- Datum (mm): y=0 at the jack's face, z=0 on the circuit board's top, x=0 at centre.
- The part holds eight spring contacts of an RJ45 socket in place, before and after soldering, and keeps them apart.
- Contacts: pitch 1.02, strip 0.35 thick, 0.46 wide, 0.66 round the front bend. Legs lie 0.3 above the board; tails go down at y=8.0 and 9.8 alternately. The front bend has 0.7 inside radius, centred on y=3.6. Springs rise rearward at 24° to free tips at y=11.9, z=6.05.
- Tips need 0.2 of downward preload, and swing down and back when a plug enters.
- Plug load: up to 1.6 N a contact, which must not reach the solder.
- Board: two 1.1 holes at x=±4.5, y=12, 1.2 deep; a 0.8 hole for each contact's tail.
- Room: y=2.2–14.5; 10.6 wide to z=2.8; behind y=10.8, 9.8 wide to z=7.2.
- Present during soldering; V-0.
- 2,000,000 a year.

Soldering heat rules out the softer housing plastics, so this is 30 % glass-filled PBT, V-0, injection moulded with a slide from the front.

Each contact gets a 0.72 groove that runs underneath, round the nose and out on top. It clears the 0.66 bend by 0.03 a side and leaves 0.30 of plastic between neighbours. From y = 6.4 the groove narrows to a 0.42 seat, which grips the 0.46 leg by 0.02 a side. That fixes the contact before soldering and takes the plug's load afterwards.

At the rear a comb rises to z = 7.0. Its slots are 0.6 wide, with a lip at z = 6.0 that holds the tips down by 0.2 and 3.1 of height below it for their swing.

Two 1.0 pegs locate the carrier in the board's holes and stop 0.1 short of its underside. Side feet lift the middle 0.3 off the board, which makes room for the eight solder joints. Round the pegs the feet are 1.2 wide, with their inner faces at x = ±3.9. At that width all the way along, each would cover the edge of an outer hole, which reaches x = ±3.97, by 0.07, and the solder land beside it. So from the front to y = 11 the feet are only 0.7 wide: their inner faces stand at x = ±4.4, 0.43 clear of the holes.

The model, in FreeCAD:

```python
"""Carrier. Origin: under the jack's face, on the board."""

from math import radians, tan

import FreeCAD as App
import Part
from FreeCAD import Vector

DRAFT = 0.5
PLAY, FIT = 0.1, 0.2  # clearance on each side of what is centred, and at a single face
SILL_Y = 2.2
PITCH = 1.02
BOARD_Z = 1.5
BOARD_T = 1.2
BOARD_TOP = BOARD_Z + BOARD_T
SHORT_TAIL_Y = 8.0
LONG_TAIL_Y = 9.8
PEG_D = 1.0
PEG_X = 4.5
PEG_Y = 12.0
CONTACT_T = 0.35
BEAM_ANGLE = 24
BEND_R = 2 * CONTACT_T
BEND_Y = 3.6
LEG_Z = 3.0
CARRIER_W, CARRIER_TOP, GROOVE_W = 10.2, 5.3, 0.72
CARRIER_END, CARRIER_FOOT, SLOPE_END, GROOVE_DEEP, GROOVE_R = 14.2, 1.2, 4.5, 0.5, 0.3
SLIM_FOOT, SLIM_END = 0.7, 11.0  # the feet's width beside the outer solder joints, and where it ends
SEAT_Y, SEAT_W = 6.4, 0.42  # grips the contact's leg by 0.02 a side
COMB_W, COMB_Y, COMB_TOP, COMB_GAP = 9.6, 10.9, 9.7, 0.6
COMB_FLOOR, COMB_BACK, COMB_KNEE, LIP_END, LIP_Z, TOOTH_DEEP = 5.6, 13.3, 6.5, 12.3, 8.7, 0.9
LEAD_IN = 0.3
BOARD_FRONT = SILL_Y + FIT
PIN_X = {pin: (4.5 - pin) * PITCH for pin in range(1, 9)}
PEGS = [(-PEG_X, PEG_Y), (PEG_X, PEG_Y)]


def mirrored(*half):
    """The corners of a symmetric outline, from those of its right half."""
    return [*half, *[(-x, y) for x, y in reversed(half)]]


def outline(points):
    """The flat face within a closed run of corners."""
    return Part.Face(Part.makePolygon([*points, points[0]]))


def prism(width, *corners):
    """A side outline, given as (y, z) corners, extruded to a width centred on x = 0."""
    return outline([Vector(-width / 2, y, z) for y, z in corners]).extrude(Vector(width, 0, 0))


def tapered(width, depth, length, angle):
    """A block centred on the y axis, width along x and depth along z, that narrows from y = 0 to its length."""
    x, z, inset = width / 2, depth / 2, length * tan(radians(angle))
    return Part.makeWedge(-x, 0, -z, inset - z, inset - x, x, length, z, z - inset, x - inset)


def cross_edges(shape, y):
    """The edges of a prism that run along x at the given y."""
    return [e for e in shape.Edges if abs(e.CenterOfMass.x) < 1e-6 and abs(e.CenterOfMass.y - y) < 1e-6]


def at_pins(shape):
    """A copy of the shape for each contact."""
    return [shape.translated(Vector(x, 0, 0)) for x in PIN_X.values()]


front, under, top, slope = BOARD_FRONT, LEG_Z - BOARD_TOP, CARRIER_TOP - BOARD_TOP, tan(radians(BEAM_ANGLE))
carrier = prism(
    CARRIER_W, (front, 0), (CARRIER_END, 0), (CARRIER_END, top), (SLOPE_END, top), (front, top - (SLOPE_END - front) * slope)
)
carrier = carrier.makeFillet(BEND_R, [max(cross_edges(carrier, front), key=lambda e: e.CenterOfMass.z)])

# Comb: the contacts' tips lie captive in its slots, under a lip, and swing down and back between its teeth
comb = (
    tapered(COMB_W, CARRIER_END - COMB_Y, COMB_TOP - CARRIER_TOP, DRAFT)
    .rotated(Vector(0, 0, 0), Vector(1, 0, 0), 90)
    .translated(Vector(0, (COMB_Y + CARRIER_END) / 2, top))
)
carrier = carrier.fuse(comb)
floor, knee, lip = (z - BOARD_TOP for z in (COMB_FLOOR, COMB_KNEE, LIP_Z))
slot = prism(COMB_GAP, (COMB_Y, floor), (COMB_BACK, floor), (COMB_BACK, knee), (LIP_END, lip), (COMB_Y + 2 * LEAD_IN, lip), (COMB_Y, lip + LEAD_IN))
carrier = carrier.cut(at_pins(slot))
carrier = carrier.cut(
    prism(2 * PIN_X[1], (COMB_Y, floor), (COMB_BACK - TOOTH_DEEP, floor), (COMB_BACK - TOOTH_DEEP, knee - FIT),
          (LIP_END - 2 * LEAD_IN, lip - TOOTH_DEEP), (COMB_Y, lip - TOOTH_DEEP + LEAD_IN))
)
mouth = tapered(GROOVE_W + PLAY, TOOTH_DEEP + LEAD_IN, FIT, 30).translated(
    Vector(0, COMB_Y, lip + (LEAD_IN - TOOTH_DEEP) / 2)
)
carrier = carrier.cut(at_pins(mouth))

# Two feet keep its middle off the board, clear of the solder joints; they are wider round the pegs
for foot, end in ((SLIM_FOOT, SLIM_END), (CARRIER_FOOT, CARRIER_END)):
    width = CARRIER_W - 2 * foot
    carrier = carrier.cut(Part.makeBox(width, end - front, under, Vector(-width / 2, front, 0)))

# Each contact bends freely in a groove that runs underneath, round the nose, and out on top
nose, leg, high, funnel = BEND_Y - BEND_R + FIT, under + CONTACT_T, top - GROOVE_DEEP, SEAT_Y - LEAD_IN
groove = prism(
    GROOVE_W, (0, 0), (funnel, 0), (funnel, leg + FIT), (nose, leg + FIT), (nose, high - (SLOPE_END - nose) * slope),
    (SLOPE_END, high), (SHORT_TAIL_Y, top), (0, top)
)
groove = groove.makeFillet(GROOVE_R, cross_edges(groove, nose))
carrier = carrier.cut(at_pins(groove))

# Its leg is pressed into a seat, which sets its place and keeps the plug's load off the solder
seat = outline([
    Vector(x, y, 0)
    for x, y in mirrored((GROOVE_W / 2, funnel), (SEAT_W / 2, SEAT_Y), (SEAT_W / 2, LONG_TAIL_Y + LEAD_IN))
]).extrude(Vector(0, 0, leg))
carrier = carrier.cut(at_pins(seat))

# Pegs that locate it in the board
for x, y in PEGS:
    peg = Part.makeCylinder(PEG_D / 2, BOARD_T - PLAY, Vector(x, y, PLAY - BOARD_T))
    tip = min(peg.Faces, key=lambda f: f.CenterOfMass.z)
    carrier = carrier.fuse(peg.makeChamfer(2 * PLAY, tip.Edges))

result = carrier.removeSplitter()
Part.show(result)
```
